A robot's drive wheel is pressed to the floor by coil springs, each round a fixed upright post. At the top of each post something must hold the spring down and also end the wheel's upward travel. That is your part; 800 a year.

Measure down from the shoulder at the post's top.
- The post is 12 mm in diameter. An M8 stud rises from its shoulder, 16 long with the thread starting 3 above the shoulder, and takes a lock nut.
- The spring is 28 outside and 24.4 inside. Its upper end lies level with the shoulder. It presses with 27 N at rest and 33 N at the top of the travel.
- A ball bush, 21 outside, slides on the post. Its upper end is 16 below the shoulder at rest and must be stopped after 8 mm of rise, with up to 167 N.

The spring must not rub on the post or the bush.

One turned piece does three jobs: it seats the spring, centres it and stops the bush.

The flange is 30 mm across, so it covers the 28 mm spring, and 4 mm thick. That puts the nut just past the start of the stud's thread. Its 8.4 mm hole clears the M8 stud, and the flange clamps on the post's shoulder.

Below it a sleeve reaches 8 mm down, half of the 16 mm to the bush, which leaves the 8 mm of rise. The sleeve is 23 mm outside, 0.7 mm clear of the spring all round. Its 12.2 mm bore slips over the post. Allowing for its chamfers, the bush strikes a ring from about 13 to 20 mm, where 167 N gives 0.9 MPa.

Loads this low allow 6061 aluminium, which turns quickly from bar and needs no plating. The sleeve's end has a 0.5 mm chamfer, so that the spring slides on easily.

The model, in FreeCAD:

```python
"""Spring retainer. Its flange seats the spring; its sleeve guides the spring and ends the wheel's rise."""

import FreeCAD as App
import Part
from FreeCAD import Vector

PLATE_T = 10
BUSH_L = 57
BUSH_FLANGE = (42, 27, 6)
BUMP = 8
SPRING_L = 57
RETAINER_D, RETAINER_T, RETAINER_SLEEVE, RETAINER_BORE, RETAINER_HOLE = 30, 4, 23, 12.2, 8.4

sleeve_l = SPRING_L + PLATE_T + BUSH_FLANGE[2] - BUSH_L - BUMP

flange = Part.makeCylinder(RETAINER_D / 2, RETAINER_T)
sleeve = Part.makeCylinder(RETAINER_SLEEVE / 2, sleeve_l, Vector(0, 0, -sleeve_l))
retainer = flange.fuse(sleeve).removeSplitter()
bottom_edges = [e for e in retainer.Edges if abs(e.CenterOfMass.z + sleeve_l) < 0.01]
retainer = retainer.makeChamfer(0.5, bottom_edges)

bore = Part.makeCylinder(RETAINER_BORE / 2, SPRING_L, Vector(0, 0, -SPRING_L))
hole = Part.makeCylinder(RETAINER_HOLE / 2, RETAINER_T + 2, Vector(0, 0, -1))
retainer = retainer.cut(bore).cut(hole).removeSplitter()

result = retainer
Part.show(result)
```
